A ball screw drives each joint of a gait trainer's leg. This block holds the screw's thrust bearings and lets the whole drive rock between two side plates.

Datum: where the screw's axis crosses the rocking axis.
- Bearings: a pair 22 mm across and 14 mm long, with inner rings 12 mm across. A 22 × 16 × 0.2 mm shim lies at their front end.
- A motor plate closes the rear, 7 mm behind the rocking axis, and takes the last 2.5 mm of the pair. Four M4 × 20 screws on a 25 mm square come from the front into its 8 mm thickness.
- Each side plate has a bronze bush, bore 10 mm and 9 mm long. The bushes' flanges are 34.2 mm apart.
- Load: 2.2 kN along the screw, both ways, reversing at every step.
- The two rocking journals must be in line.
- 400 a year.

With 2.2 kN reversing at every step, pressed-in pins could work loose. Block and trunnions are therefore one piece of C45, milled from flat bar, with the trunnions ground in line.

Each trunnion is 10 mm across and 8.5 mm long. Half the load acts about 4.3 mm out: 1,100 × 4.3 / 98 = 48 MPa. Pressure in the bush is about 15 MPa.

The body is 34 mm square, which leaves 0.1 mm to each bush flange, and 14 mm thick. That leaves 6 mm of each M4 screw for the motor plate. The bearing seat goes in from the rear, 11.7 mm deep, for the rest of the pair and the shim. A 2.3 mm lip in front takes the pull at 2,200 / (π × 22 × 2.3) = 14 MPa in shear. Its 17 mm opening clears the inner rings.

The model, in CadQuery:

```python
"""Bearing block."""

import cadquery as cq

BLOCK_X, BLOCK_W, BLOCK_T, BLOCK_SCREW = 34, 34, 14, 12.5
TRUNNION_D = 10
TRUNNION_L = 8.5
THRUST_D = 22
THRUST_W = 14
THRUST_Z = -9.5
THRUST_CLEAR = 17
SHIM_T = 0.2
CLEAR = {3: 3.4, 4: 4.5, 5: 5.5, 6: 6.6, 8: 9, 10: 11, 14: 14.5}
LEAD_IN = 0.5

MOTOR_FACE = -BLOCK_T / 2

# A bore that fits, with its lead-in.
block = (
    cq.Workplane("XY")
    .box(BLOCK_X, BLOCK_W, BLOCK_T)
    .edges("|Z")
    .fillet(2)
    .faces("<Z")
    .workplane(origin=(0, 0, 0))
    .cboreHole(THRUST_CLEAR, THRUST_D, THRUST_Z + THRUST_W + SHIM_T - MOTOR_FACE)
    .faces("<Z")
    .edges("%CIRCLE")
    .edges(cq.selectors.RadiusNthSelector(-1))
    .chamfer(LEAD_IN)
    .faces("<Z")
    .workplane(origin=(0, 0, 0))
    .rarray(2 * BLOCK_SCREW, 2 * BLOCK_SCREW, 2, 2)
    .hole(CLEAR[4])
)

trunnion = (
    cq.Workplane("XZ")
    .workplane(offset=BLOCK_W / 2)
    .circle(TRUNNION_D / 2)
    .extrude(TRUNNION_L)
    .faces("<Y")
    .edges()
    .chamfer(LEAD_IN)
)

result = block.union(trunnion).union(trunnion.mirror("XZ"))
```
